Belly panel of a camera drone's hull; 20 a year, dry weather, unloaded. From the rotor centre on the ground (x forward, z up, mm):

- Tail (x −59, 130 wide, keel z 147) and nose (x 76, 117 wide, keel z 148) push 4 mm lips inside.
- Top panel starts at z 222; its 7 mm tongues hang at x 37, outer faces y ±57.4, drilled at z 198, 217.5.
- Leg mount: M2.5 threads at z 159, x −36.5, −2.5, y ±33.5; ends exposed over x −44 to 5, z 161 to 174.
- Passing through: legs 12 wide (y ±42, x −31 to −5), 45° arms 22 by 17.5 (z 222), camera tray 78 by 62 (x 81, below z 166, sways 3).
- Facing down: flow sensor, 11 mm lens, x −6; buzzer, 14 mm, x 20.
- Grilles 13.3 by 12.8: z 204.5, x −41, −12.5.

With no load to carry, the panel can be a thin skin. Its many seats and openings suit sintered PA12, which needs no mould for 20 pieces. The wall is 1.2 mm and follows a smooth curve between the two end sections.

Four bosses, 7.2 mm across, rise from the belly to the leg mount at z 159. Each is bored 5 mm from below and leaves a 2.5 mm floor under the screw head, so short M2.5 screws do. On each flank a thickened pad backs the top panel's tongue with 0.2 mm of play, and two sunk screws pull them together.

The front opening is 68 mm wide, which leaves the swaying tray 3 mm at its sides and behind it. The leg slots are 27 by 12.6 mm. The arms pass through notches in the top edge, so the panel can be raised from below.

The sensor and buzzer sit on flat pads at z 148.5, over an 11.3 mm lens hole and a 3 mm sound hole.

CAD program (build123d, mm):

```python
"""Lower shell."""

import math
from functools import cache
from build123d import *

UP = (Align.CENTER, Align.CENTER, Align.MIN)
DOWN = (Align.CENTER, Align.CENTER, Align.MAX)
CUT = Mode.SUBTRACT
SIDES = (-1, 1)  # right, left
FAR = 400  # a cut that runs right through
FIT = 0.3  # play of a printed piece, on the diameter
TAPPING_HOLE = 2.5
TAPPING_HEAD = 4.6


def pairs(*spots):
    """Each spot on the right and on the left."""
    return [(x, side * y) for x, y in spots for side in SIDES]


def corners(length, width, x=0):
    return pairs((x - length / 2, width / 2), (x + length / 2, width / 2))


DIAGONAL = 450
ARM_R = DIAGONAL / 2
ARM_ANGLES = (-45, 135, 45, -135)  # rotors 1 to 4: front right, rear left, front left, rear right
HULL = [
    (-166, 38, 174, 235, 2.9),
    (-145, 51, 166, 240, 2.9),
    (-105, 63, 155, 245, 2.9),
    (-58, 65, 147, 248, 2.9),
    (0, 63, 145, 252, 2.9),
    (62, 60, 147, 247, 2.9),
    (110, 53, 152, 234, 2.9),
    (150, 40, 158, 215, 2.8),
    (187, 13, 163, 187, 2.3),
]
TAIL_X, NOSE_X = HULL[0][0], HULL[-1][0]
WALL = 1.2
REAR_SEAM, FRONT_SEAM = -59, 76
SPLIT_Z = 222  # the shells part at the arms' height
SEAM = 0.2
VENT_XS, VENT_Z, VENT_W, VENT_H = (-68, -41, -12.5), 204.5, 13.5, 13
STRIP_Z = (161, 174.5)  # window over each leg mount
BOSS_D, BOSS_HOLE, BOSS_BORE = 7.2, 2.9, 5  # for an M2.5 cap screw
FLANK_X, FLANK_ZS, FLANK_SEAT = 37, (217.5, 198), 58.9
TONGUE_W = 7
TONGUE_Y = 57.4
BELLY_SEAT = 2.5  # floor of a boss under its screw
FLOW_X, FLOW_Z, FLOW_L, FLOW_W, FLOW_LENS = -6, 148.5, 24, 20, 11  # its 42 degree view passes behind the gimbal at every pan
BUZZER_X = 20
BUZZER_D = 14
SOUND_HOLE = 3
PLATE_T = 1.21
DECK_Z = 180
KEEL_Z = DECK_Z - PLATE_T
SPAR_Z, ARM_RISE = 235, 5
SOCKET_S = -128
STUB = (22, 17.5, -1.2)
STUB_S = -157
LEG_Y = 42
THIGH = [(120, 0, 12.5), (128, -0.6, 13.8), (135, -2.5, 16), (142, -6.9, 17), (150, -14.6, 18.8), (159, -21, 20)]  # z, x, length
THIGH_W = 12
LEG_WAY_X, LEG_WAY_L = -18.2, 27  # slot in the belly
MOUNT_X, MOUNT_L, MOUNT_Z = -19.5, 50, THIGH[-1][0]
MOUNT_FACE = [(49.5, MOUNT_Z), (55.2, 167), (58, 173), (58, KEEL_Z)]
MOUNT_Y = 33.5
MOUNT_SPAN = 34
MOUNT_SCREWS = corners(MOUNT_SPAN, 2 * MOUNT_Y, MOUNT_X)
CHIN_X, CHIN_L, CHIN_W, CHIN_Z, CHIN_TOP = 81, 78, 62, 145.5, 166
CHIN_SWAY = 3  # room all round the chin tray, which swings on its dampers clear of the hull
SPAR_FRAME = Pos(ARM_R, 0, SPAR_Z) * Rot(0, -ARM_RISE, 0)  # of an arm that points along x


def facing(point, way):
    """A place whose z axis points that way."""
    return Location(Plane(point, z_dir=way))


def flat(spots, z):
    return [(x, y, z) for x, y in spots]


def hexagon(width, height, offset, grow=0):
    """Section of an arm: flat on top, with a crease along each side."""
    w, h = width / 2 + 1.15 * grow, height / 2 + grow
    with BuildSketch() as section:
        Polygon(*[(u, v + offset) for u, v in ((w, 0), (w / 2, h), (-w / 2, h), (-w, 0), (-w / 2, -h), (w / 2, -h))], align=None)
        fillet(section.vertices(), 2 + grow)
    return section.sketch


def hull_row(x):
    """Half width, keel, crown and fullness at x, on smooth curves through the rows."""
    k = max(0, min(len(HULL) - 2, sum(row[0] <= x for row in HULL) - 1))
    step = HULL[k + 1][0] - HULL[k][0]
    t = (x - HULL[k][0]) / step

    def slope(i, j):
        if i in (0, len(HULL) - 1):
            a, b, inner = (0, 1, 1) if i == 0 else (i - 1, i, i - 1)
            return 2 * (HULL[b][j] - HULL[a][j]) / (HULL[b][0] - HULL[a][0]) - slope(inner, j)
        before, after = HULL[i][0] - HULL[i - 1][0], HULL[i + 1][0] - HULL[i][0]
        return ((HULL[i][j] - HULL[i - 1][j]) / before * after + (HULL[i + 1][j] - HULL[i][j]) / after * before) / (before + after)

    return [(1 + 2 * t) * (1 - t) ** 2 * HULL[k][j] + t * t * (3 - 2 * t) * HULL[k + 1][j] + step * t * (1 - t) * ((1 - t) * slope(k, j) - t * slope(k + 1, j)) for j in range(1, 5)]


def hull_side(x, z):
    """Half width of the hull at that height."""
    half, keel, crown, n = hull_row(x)
    return half * (1 - abs((2 * z - keel - crown) / (crown - keel)) ** n) ** (1 / n)


def hull_section(x, inset=0):
    """The hull's section at x, drawn in by a wall's thickness."""
    (half, keel, crown, n), behind, ahead = hull_row(x), hull_row(x - 0.5), hull_row(x + 0.5)
    side, below, above = (inset * math.hypot(1, b - a) for a, b in zip(behind[:3], ahead[:3]))
    half, keel, crown = half - side, keel + below, crown - above
    points = []
    for k in range(32):
        u, v = math.sin(k * math.pi / 16), -math.cos(k * math.pi / 16)
        reach = (abs(u) ** n + abs(v) ** n) ** (-1 / n)
        points.append(Vector(x, half * u * reach, (keel + crown) / 2 + (crown - keel) / 2 * v * reach))
    return Wire([Edge.make_spline(points, periodic=True, parameters=list(range(33)))])


@cache
def hull(inset=0):
    """The teardrop, or with an inset the room inside it."""
    start, length = TAIL_X + inset, NOSE_X - TAIL_X - 2 * inset
    return Solid.make_loft([hull_section(start + length * k / 18, inset) for k in range(19)])


def slab(x0, x1, z0=0, z1=FAR):
    return Solid.make_box(x1 - x0, FAR, z1 - z0, Plane((x0, -FAR / 2, z0)))


def arm_openings():
    """Ways for the four stubs through the hull."""
    width, height, offset = STUB
    with BuildPart() as opening:
        extrude(Plane.YZ.offset(STUB_S - 6) * hexagon(*STUB, FIT), SOCKET_S - STUB_S + 6)
        with Locations(((STUB_S - 6 + SOCKET_S) / 2, 0, offset + 0.6)):
            Box(SOCKET_S - STUB_S + 6, width + FIT, 4)
    return [Rot(0, 0, angle) * SPAR_FRAME * opening.part for angle in ARM_ANGLES]


def vent_openings():
    with BuildPart() as openings:
        with Locations(*[(x, side * hull_side(x, VENT_Z), VENT_Z) for x in VENT_XS for side in SIDES]):
            Box(VENT_W, 8, VENT_H)
    return openings.part


def chin_opening():
    with BuildPart() as opening:
        with Locations((CHIN_X, 0, CHIN_Z - 5)):
            Box(CHIN_L + 2 * CHIN_SWAY, CHIN_W + 2 * CHIN_SWAY, CHIN_TOP - CHIN_Z + 5, align=UP)
    return opening.part


def flank_seats():
    return [facing((FLANK_X, side * FLANK_SEAT, z), (0, side, 0)) for z in FLANK_ZS for side in SIDES]


with BuildPart() as room:
    add(hull(WALL))
    with Locations(*flat(MOUNT_SCREWS, MOUNT_Z)):
        Cylinder(BOSS_D / 2, 30, align=DOWN, mode=CUT)
    with Locations((FLOW_X, 0, FLOW_Z)):
        Box(FLOW_L - 4, FLOW_W - 2, 10, align=DOWN, mode=CUT)
    with Locations((BUZZER_X, 0, FLOW_Z)):
        Cylinder(BUZZER_D / 2, 10, align=DOWN, mode=CUT)
    with Locations(*flat(pairs((FLANK_X, TONGUE_Y + 0.2 + 5)), FLANK_ZS[1] - 4)):
        Box(TONGUE_W, 10, 40, align=UP, mode=CUT)  # pads against the upper shell's tongues
with BuildPart() as shell:
    add(hull())
    add(slab(REAR_SEAM + SEAM, FRONT_SEAM - SEAM, 0, SPLIT_Z), mode=Mode.INTERSECT)
    add(room.part, mode=CUT)
    add([*arm_openings(), vent_openings(), chin_opening()], mode=CUT)
    with Locations(*flat(pairs((MOUNT_X, MOUNT_FACE[0][0] + 10)), STRIP_Z[0])):
        Box(MOUNT_L, 20, STRIP_Z[1] - STRIP_Z[0], align=UP, mode=CUT)
    with Locations(*flat(pairs((LEG_WAY_X, LEG_Y)), MOUNT_Z)):
        Box(LEG_WAY_L, THIGH_W + 2 * FIT, 20, align=DOWN, mode=CUT)  # ways for the legs
    with Locations(*flat(MOUNT_SCREWS, MOUNT_Z - BELLY_SEAT)):
        Cylinder(BOSS_BORE / 2, 20, align=DOWN, mode=CUT)
        Cylinder(BOSS_HOLE / 2, 10, mode=CUT)
    with Locations(*flank_seats()):
        Cylinder(TAPPING_HEAD / 2, 10, align=UP, mode=CUT)
        Cylinder(TAPPING_HOLE / 2, 10, mode=CUT)
    with Locations((FLOW_X, 0, FLOW_Z)):
        Cylinder((FLOW_LENS + FIT) / 2, 20, mode=CUT)
    with Locations((BUZZER_X, 0, FLOW_Z)):
        Cylinder(SOUND_HOLE / 2, 20, mode=CUT)

result = shell.part
```
